A toy robot's eyes should glow evenly through a dark visor, lit by two small lamps on a board.

Sizes are from the robot's centre line, the floor and, for depth, its middle plane, positive toward the face. The lamps sit on a board whose front is at depth 22. The black carrier in front has two rounded windows, 11 x 17 mm, at x ±13, height 149.5. It also has a boss with its end at depth 31.2, at x 0, height 147, which takes a 2 mm tapping screw from behind. The visor's inner face follows the head's curve, 1.4 mm under the skin, and nothing may press on it.

There is no load beyond drops and parcel handling. One per robot, 100,000 a year.

Both eyes are one piece, so one screw fixes them and they can't be swapped. Milky polycarbonate scatters the light and survives drops. Injection moulding suits the curved faces.

Each eye is a block of 10.7 x 16.7 mm that passes through its window with 0.15 mm all round, so little stray light escapes. The front follows the head's curve 1.6 mm under the skin. That brings the glow right up to the visor and still leaves 0.2 mm.

A solid block would sink as it cooled and glow unevenly, so the eyes are hollow from behind, with walls of about 1.2 mm. A plate of the same thickness joins them, with its back at depth 30, 8 mm ahead of the board. It rests on the carrier's boss and has a 2.3 mm hole for the screw.

CAD program (build123d, mm):

```python
"""Eye diffuser: X across from the robot's centre line, Y up from the floor, Z toward the face from the middle plane.

Names that end in _Z are heights, set along Y; DIFFUSER_Y is a depth, set along Z.
"""

import functools
import math
from bisect import bisect
from itertools import accumulate
from build123d import *

FINE_DRAFT = 0.6
CLEAR = 2.3
HEAD_Z, HEAD_N = 147.5, 2.8
HEAD_ROWS = [(0, 39.6, 31.2), (10, 39.1, 31), (19, 37.8, 30.4), (25.5, 35.9, 29.3), (30, 33.4, 27.6), (33.5, 29.8, 24.6), (36.5, 25.2, 20.8), (38.5, 21, 17.4)]
VISOR_T = 1.4
VISOR_GAP = 0.1
EYE_X, EYE_Z, EYE_W, EYE_H = 13, 149.5, 10.6, 16.6
EYE_SUNK = VISOR_T + 2 * VISOR_GAP  # the eyes fill the carrier's windows and glow through the closed visor
DIFFUSER_Y, DIFFUSER_T, DIFFUSER_SCREW_Z = 30, 1.2, 147
CUT, KEEP = Mode.SUBTRACT, Mode.INTERSECT


def slope(angle):
    return math.tan(math.radians(angle))


def both(*points):
    """Each point, and its twin across x = 0."""
    return [(side * x, y) for x, y in points for side in (1, -1)]


def arch(wide, high, fullness, place):
    """Half a superellipse from +wide over high to -wide, leaning in for draft; place(u, v) puts it in space."""
    lean, count = slope(1.5) * high, 14
    turns = [k * math.pi / 400 for k in range(401)]
    rise = [math.sin(t) ** (2 / fullness) if 0 < k < 400 else 0 for k, t in enumerate(turns)]
    fine = [place((wide - lean * r * (1 - r * r)) * math.copysign(abs(math.cos(t)) ** (2 / fullness), math.cos(t)), high * r) for t, r in zip(turns, rise)]
    run = [0, *accumulate((b - a).length for a, b in zip(fine, fine[1:]))]
    spots = [(bisect(run, s := run[-1] * k / count) - 1, s) for k in range(1, count)]
    points = [fine[0], *(fine[i] + (fine[i + 1] - fine[i]) * ((s - run[i]) / (run[i + 1] - run[i])) for i, s in spots), fine[-1]]
    ways = [(place(-lean, way * high) - place(0, 0)).normalized() * (run[-1] / count) for way in (1, -1)]
    return Edge.make_spline(points, ways, parameters=list(range(count + 1)), scale=False)


def half_section(wide, high, fullness, place):
    return Wire([arch(wide, high, fullness, place), Edge.make_line(place(-wide, 0), place(wide, 0))])


def faired(rows, inset, count):
    """Evenly spaced rows (along, half size, half size) on a spline through these, moved inward square to the surface."""
    curve, moved = Edge.make_spline([Vector(row) for row in rows]), []
    for k in range(count + 1):
        (along, a, b), way = curve @ (k / count), curve % (k / count)
        rates = [way.Y / way.X, way.Z / way.X]
        back = inset * math.sin(math.atan(sum(rates) / 2))
        moved.append((along + back, *(size - inset * math.hypot(1, rate) + rate * back for size, rate in zip((a, b), rates))))
    return moved


def head_section(x, deep, high):
    return half_section(high, deep, HEAD_N, lambda u, v: Vector(x, HEAD_Z + u, v))


@functools.cache
def head(inset=0.0):
    """The front half of the head, or what lies this far under its skin."""
    rows = [(-x, deep, high) for x, deep, high in reversed(HEAD_ROWS[1:])] + HEAD_ROWS
    return Solid.make_loft([head_section(*row) for row in faired(rows, inset, 26)])


def eyes(inset, start, end):
    with BuildPart() as pads:
        with BuildSketch(Plane.XY.offset(start)):
            with Locations(*both((EYE_X, EYE_Z))):
                RectangleRounded(EYE_W - 2 * inset, EYE_H - 2 * inset, 2.2 - inset)
        extrude(amount=end - start, taper=FINE_DRAFT)
    return pads.part


with BuildPart() as diffuser:
    add(eyes(-0.05, DIFFUSER_Y + DIFFUSER_T, 42))
    add(head(EYE_SUNK), mode=KEEP)
    with BuildSketch(Plane.XY.offset(DIFFUSER_Y)):
        with Locations(*both((EYE_X, EYE_Z))):
            RectangleRounded(EYE_W + 1.8, EYE_H + 1.8, 3)
        with Locations((0, DIFFUSER_SCREW_Z + 1)):
            Rectangle(2 * EYE_X, 9)
        with Locations((0, DIFFUSER_SCREW_Z)):
            Circle(CLEAR / 2, mode=CUT)
    extrude(amount=DIFFUSER_T)
    add(eyes(DIFFUSER_T, DIFFUSER_Y - 0.1, 42) & head(EYE_SUNK + DIFFUSER_T), mode=CUT)

result = diffuser.part
```
